Seal the long, shallow plastic cover over a belt drive on a robot's upper arm, to IP65.

The cover's rim follows a smooth closed curve through these points, in mm from the shoulder axis: (527,0) (517,36) (491,61) (455,70) (410,70) (360,69) (310,69) (260,69) (216,68) (185,54) (174,22) (186,−9) (217,−26) (260,−29) (310,−35) (360,−49) (410,−65) (455,−70) (491,−61) (517,−36).

The casting offers a flat land 12 mm wide inside that curve. The cover stands on its own lip, about 1 mm wide, and leaves a 1.6 mm gap. Between the screws only the edge of its wall comes down on the seal, from 1.2 to 2.9 mm inside the curve. Nine screws stand 6.5 mm inside the curve, at points 2, 5, 7, 9, 11, 13, 15, 17 and 20, each an M3 in a 5 mm steel bush with a 3.8 mm bore. Water can also come down the screw holes.

The cover is flexible and some screws are 100 mm apart. It is opened for service. 1,500 a year.

A stiff gasket would push this cover up between its screws and leak there. Closed-cell silicone sponge is soft enough to follow it. I take it 2.5 mm thick: in the 1.6 mm gap it is squeezed by 0.9 / 2.5 = 36%, so it still presses where the cover has lifted a little.

The seal is a 5 mm strip that starts 1.4 mm inside the rim, just clear of the lip. Between the screws the cover's wall squeezes only the outer 2.9 − 1.4 = 1.5 mm of it, and that is the width that seals; the rest gives the strip its hold on the casting. It is narrow: the cover can shift by (3.8 − 3) / 2 = 0.4 mm on its screws, and a limp strip laid by eye can easily lie 1 mm too far in, which would leave 0.1 mm. So the strip is laid from its carrier film over 5.4 mm pins stood in the screw holes. I allow 0.3 mm for that, which leaves 1.5 − 0.4 − 0.3 = 0.8 mm. Whether this keeps out a water jet is still open: the first covers must pass the IP65 jet test. If they leak, the foot of the cover's wall must be moulded 1 mm wider on the inside. At each screw it widens to a 10 mm eye with a 5.4 mm hole, which leaves 2.3 mm of sponge round the bush. Water that runs down a screw hole is stopped there. The eyes reach 11.5 mm inward and so stay on the land.

Sheet of one thickness and a fixed outline suit a steel-rule die. A self-adhesive back holds the limp ring on the casting while the cover goes on and off.

The part in build123d (millimetres):

```python
"""Belt gasket."""

from collections import namedtuple
from build123d import *

COVER_EDGE = 6.5
LIMITER = (3.8, 5, 8, 0.8)  # bore, body, head and its thickness
GASKET = 2
GASKET_EDGE = 1.4
GASKET_WIDTH = 5
GASKET_PLAY = 0.2
SPONGE = 2.5  # thickness as cut; soft enough not to bow the cover between its screws
GASKET_EYE = 10  # the ring that seals round each limiter
Cover = namedtuple("Cover", "outline height reach screws")
BELT_COVER = Cover(((527, 0), (517, 36), (491, 61), (455, 70), (410, 70), (360, 69), (310, 69), (260, 69), (216, 68), (185, 54), (174, 22), (186, -9), (217, -26), (260, -29),
                    (310, -35), (360, -49), (410, -65), (455, -70), (491, -61), (517, -36)), 18, 28, (1, 4, 6, 8, 10, 12, 14, 16, 19))


def inset(points, by):
    """A closed outline that runs anticlockwise, moved inward."""
    inward = [Vector(a[1] - b[1], b[0] - a[0]).normalized() for a, b in zip(points, [*points[1:], points[0]])]
    moves = [(m + n) * (by / (1 + m.dot(n))) for m, n in zip([inward[-1], *inward], inward)]
    return [(x + move.X, y + move.Y) for (x, y), move in zip(points, moves)]


def curve(points, z=0):
    return Wire([Edge.make_spline([Vector(x, y, z) for x, y in points], periodic=True, parameters=list(range(len(points) + 1)))])


def screws_of(cover, edge=COVER_EDGE):
    points, out = inset(cover.outline, edge), []
    for k in cover.screws:
        t, (p, q, r) = k - round(k), (Vector(points[(round(k) + i) % len(points)]) for i in (-1, 0, 1))
        out.append(tuple(round(v, 1) for v in q + (r - p) * (t / 2) + (p + r - q * 2) * (t * t / 2))[:2])
    return out


def gasket(outside, inside, screws, thick=GASKET):
    with BuildPart() as part:
        with BuildSketch():
            add(Face(outside, [inside]))
            with Locations(*screws):
                Circle(GASKET_EYE / 2)
            add(Face(outside), mode=Mode.INTERSECT)
            with Locations(*screws):
                Circle(LIMITER[1] / 2 + GASKET_PLAY, mode=Mode.SUBTRACT)
        extrude(amount=thick)
    return part.part


cover = BELT_COVER

result = gasket(*(curve(inset(cover.outline, by)) for by in (GASKET_EDGE, GASKET_EDGE + GASKET_WIDTH)), screws_of(cover), SPONGE)
```
